- Four of these in each gripper, 1,200 a year, keep two fingers parallel as they open.
- Each joins two M4 studs, 35 apart: one in the hand's plate, one in a finger. The studs turn in plate and finger.
- Links work in pairs, one above and one below plate and finger. Nuts of 7 across flats sit against them.
- Room: the neighbouring link's stud in the plate is 11 away. A crank's 9 mm eye passes 10.4 from the link's centreline.
- Load: the grip puts 28 N along each pair, 14 N a link, or 23 N if the servo stalls.
- Classroom air, up to 35 °C.

This is a plain strut with two holes, pulled or pushed along its length. PLA, printed flat, is enough and costs little.

- Eyes of 9 mm cover the nuts' 8.1 mm corners and leave 2 mm to the neighbouring eye.
- The bar is 6 mm wide and 4 thick. The weakest section is beside a hole: (9 − 4.3) x 4 = 18.8 mm², so 14 N gives 0.7 MPa, and a stall 1.2.
- The holes are 4.3 mm, an easy fit on M4. They needn't be reamed, as the studs turn in plate and finger and not here.
- Rounded corners of 3 mm radius lead from bar to eye.

It is the same both ways up and end for end, so one print serves all four places. Flat on the bed, the holes stand upright and come out round, and five walls fill the eyes.

The model, in FreeCAD:

```python
"""Guide link."""

import FreeCAD as App
import Part
from FreeCAD import Vector

M4_HOLE = 4.3
CRANK_L = 35
LINK_T = 4
LINK_W = 6
EYE_D = 9

eyes = [
    Part.makeCylinder(EYE_D / 2, LINK_T, Vector(x, 0, -LINK_T))
    for x in (0, CRANK_L)
]

link = Part.makeBox(CRANK_L, LINK_W, LINK_T, Vector(0, -LINK_W / 2, -LINK_T))
link = link.multiFuse(eyes).removeSplitter()

corners = [
    e
    for e in link.Edges
    if abs(e.tangentAt(e.FirstParameter).z) > 0.99 and abs(e.CenterOfMass.y) > 1
]
link = link.makeFillet(3, corners)

for x in (0, CRANK_L):
    link = link.cut(Part.makeCylinder(M4_HOLE / 2, LINK_T + 2, Vector(x, 0, -LINK_T - 1)))

result = link
Part.show(result)
```
